- Shaft of an air-driven rotary table: two racks on opposite sides turn it, and it turns the table on top.
- z is measured in mm from the housing's base, on the shaft's axis.
- Racks: module 1, 20 degrees, reference lines 6.45 from the axis, cut in 15.6 round bodies centred 12.5 from the axis at z 15.5. Travel of 19.9 gives 190 degrees.
- Housing pocket: 16.8 across; 29 above z 28.7.
- Lower bearing: 8 bore, z 3.5 to 8.5; the shaft floats in it. Below it, a boss on the user's machine reaches up to z 3.0.
- Upper bearing: 20 bore, z 30.5 to 37.5; its inner ring must be supported from below.
- Table: spigot down to z 36.0 inside that ring; six M3 screws at radius 6.5 reach z 29.5; a 2.5 dowel sits at radius 7.5, midway between two screws and in line with a tooth.
- 710 N on a tooth at a hard stop; size the shaft for 5.1 N m.
- A 4 mm tube passes through.
- Annual need: 1,500.

Travel of 19.9 mm for 190 degrees means a 6 mm pitch radius, so 12 teeth. Twelve would be undercut below a profile shift of about 0.3; the racks' position gives 0.45. An even count also meets both racks alike.

A tooth sees 710 N on 7.2 mm of face, about 250 MPa at the root with a form factor near 0.4. I use 16MnCr5, turned and hobbed soft, then case hardened, with both journals ground. The M3 threads and the dowel hole are masked from the carbon, or the threads and the thin wall round the dowel would turn brittle.

A 22 mm collar carries the upper bearing, and it governs the teeth. A 25 mm hob needs 10.6 mm to run out beneath it, so the teeth end at z 18.4 and an 8.9 mm neck fills the 10.9 mm between. With the 5 mm bore through it, the neck sees about 41 MPa of shear at 5.1 N m.

The head ends at z 35.8, 0.2 mm short of the table, so that the screws clamp the bearing. A 1.5 mm lead on the lower tooth ends helps the pinion drop between the racks.

The part in build123d (millimetres):

```python
"""Pinion."""

from math import acos, cos, degrees, pi, radians, sin, sqrt, tan
from build123d import *

POINT = 140  # angle of the drills' points
MOUTH = 0.2  # chamfer at tapped holes
LEAD = 0.3  # lead-in at bores, seats and pilots
NIP = 0.2  # the head stops this short of the table, so that the screws clamp the upper bearing at any tolerance
UPPER_BEARING, UPPER_Z = (20, 32, 7, 23.8, 24.4), 30.5  # 6804, sealed; locates the table both ways
LOWER_BEARING, LOWER_Z = (8, 16, 5, 10.6, 11.1), 3.5  # 688, sealed; the pinion's foot floats in it, 0.5 clear of the user's boss
UPPER_TOP, LOWER_TOP = UPPER_Z + UPPER_BEARING[2], LOWER_Z + LOWER_BEARING[2]
SPIGOT_L = 1.5
THROUGH_D = 5  # hollow centre for the user's wires and tubes
HUB_THREAD = 3
HUB_SCREW_R = 6.5
HUB_SCREW_COUNT = 6
HUB_SCREW_ANGLE = 30
DOWEL_R = 7.5
DOWEL_IN = 3.5
DOWEL_PRESS_D = 2.48
DOWEL_DRILL_D = 2.35
DOWEL_DRILL_DEPTH = 4.2
MODULE, TEETH, PRESSURE_ANGLE, SHIFT, BACKLASH = 1, 12, 20, 0.45, 0.03  # an even count meshes alike with both racks
PITCH_R = MODULE * TEETH / 2
TIP_R, ROOT_R = PITCH_R + MODULE * (1 + SHIFT), PITCH_R - MODULE * (1.25 - SHIFT)
FOOT_D, HEAD_D = 7.99, 20.01  # g6 and k5 in the bearings
GEAR_Z = LOWER_TOP + 0.5  # clear of the lower bearing
GEAR_LEAD, NECK_D = 1.5, 8.9
COLLAR_D, COLLAR_T = 22, 1.2
HOB_D, HOB_OVERRUN = 25, 0.35  # a fine-pitch hob; a larger one would strike the collar
HOB_RUN_OUT = sqrt((HOB_D / 2) ** 2 - (HOB_D / 2 + ROOT_R - COLLAR_D / 2) ** 2)
GEAR_TOP = round(UPPER_Z - COLLAR_T - HOB_RUN_OUT - HOB_OVERRUN, 1)  # leaves 7.2 of face in mesh; shaped teeth could run higher
HEAD_TOP = UPPER_TOP - SPIGOT_L - NIP
ROOT_FILLET, UNDERCUT_DEPTH = 0.5, 0.25


def point_length(d, angle=POINT):
    return d / 2 / tan(radians(angle / 2))


def polar(r, angle):
    return r * cos(radians(angle)), r * sin(radians(angle))


def turned(outline, axis=Axis.Z):
    """A solid of revolution; the outline is (radius, z) about Z, or (x, radius) about X."""
    with BuildPart() as solid:
        with BuildSketch(Plane.XZ):
            Polygon(*outline, align=None)
        revolve(axis=axis)
    return solid.part


def stepped_hole(*steps, mouth=0.0, point=True):
    """What the tools take out of a hole that goes down from z = 0: steps of (diameter, depth), a chamfer, a drill's point."""
    outline, z = [(0, 0)], -mouth
    if mouth:
        outline.append((steps[0][0] / 2 + mouth, 0))
    for d, depth in steps:
        outline += [(d / 2, z), (d / 2, -depth)]
        z = -depth
    return turned(outline + [(0, z - point * point_length(steps[-1][0]))])


def tooth_gap():
    """The space between two involute teeth, about +x."""
    alpha = radians(PRESSURE_ANGLE)
    base_r = PITCH_R * cos(alpha)
    thickness = MODULE * (pi / 2 + 2 * SHIFT * tan(alpha)) - BACKLASH

    def half_gap(r):
        roll = acos(min(base_r / r, 1))
        return degrees(pi / TEETH - thickness / (2 * PITCH_R) - (tan(alpha) - alpha) + tan(roll) - roll)

    flank = [polar(r, half_gap(r)) for r in (base_r + (TIP_R + 0.1 - base_r) * (k / 6) ** 1.5 for k in range(7))]
    root, beyond = polar(ROOT_R, half_gap(base_r)), (TIP_R + MODULE, 0)
    with BuildSketch() as gap:
        with BuildLine():
            Line(root, flank[0])
            Spline(*flank)
            Line(flank[-1], beyond)
            mirror(about=Plane.XZ)
            ThreePointArc(root, (ROOT_R, 0), (root[0], -root[1]))
        make_face()
    return gap.sketch


gap, foot_r, head_r, collar_z = tooth_gap(), FOOT_D / 2, HEAD_D / 2, UPPER_Z - COLLAR_T
hub_hole = stepped_hole((HUB_THREAD, HEAD_TOP - collar_z), mouth=MOUTH, point=False)
dowel_hole = stepped_hole((DOWEL_PRESS_D, DOWEL_IN), (DOWEL_DRILL_D, DOWEL_DRILL_DEPTH), mouth=MOUTH)
with BuildPart() as pinion:
    with BuildSketch(Plane.XZ) as profile:
        Polygon((THROUGH_D / 2, LOWER_Z + LEAD), (THROUGH_D / 2 + LEAD, LOWER_Z), (foot_r - LEAD, LOWER_Z), (foot_r, LOWER_Z + LEAD), (foot_r, GEAR_Z),
                (TIP_R - GEAR_LEAD, GEAR_Z), (TIP_R, GEAR_Z + GEAR_LEAD), (TIP_R, GEAR_TOP), (NECK_D / 2, GEAR_TOP), (NECK_D / 2, collar_z),
                (COLLAR_D / 2, collar_z), (COLLAR_D / 2, UPPER_Z), (head_r, UPPER_Z), (head_r, HEAD_TOP - LEAD), (head_r - LEAD, HEAD_TOP),
                (THROUGH_D / 2 + LEAD, HEAD_TOP), (THROUGH_D / 2, HEAD_TOP - LEAD), align=None)
        fillet([v for v in profile.vertices() if abs(v.X - NECK_D / 2) < 1e-6], ROOT_FILLET)
        with Locations((foot_r - UNDERCUT_DEPTH, GEAR_Z - ROOT_FILLET), (head_r - UNDERCUT_DEPTH, UPPER_Z + ROOT_FILLET)):
            with Locations((2 * ROOT_FILLET, 0)):  # undercuts, where the grinding wheel runs out
                SlotOverall(4 * ROOT_FILLET, 2 * ROOT_FILLET, mode=Mode.SUBTRACT)
    revolve(axis=Axis.Z)
    with BuildSketch(Plane.XY.offset(GEAR_Z)):
        with PolarLocations(0, TEETH, 180 / TEETH):
            add(gap)
    extrude(amount=GEAR_TOP - GEAR_Z, mode=Mode.SUBTRACT)
    with Locations((0, 0, HEAD_TOP)):
        with PolarLocations(HUB_SCREW_R, HUB_SCREW_COUNT, HUB_SCREW_ANGLE):
            add(hub_hole, mode=Mode.SUBTRACT)
        with Locations((DOWEL_R, 0)):
            add(dowel_hole, mode=Mode.SUBTRACT)

result = pinion.part
```
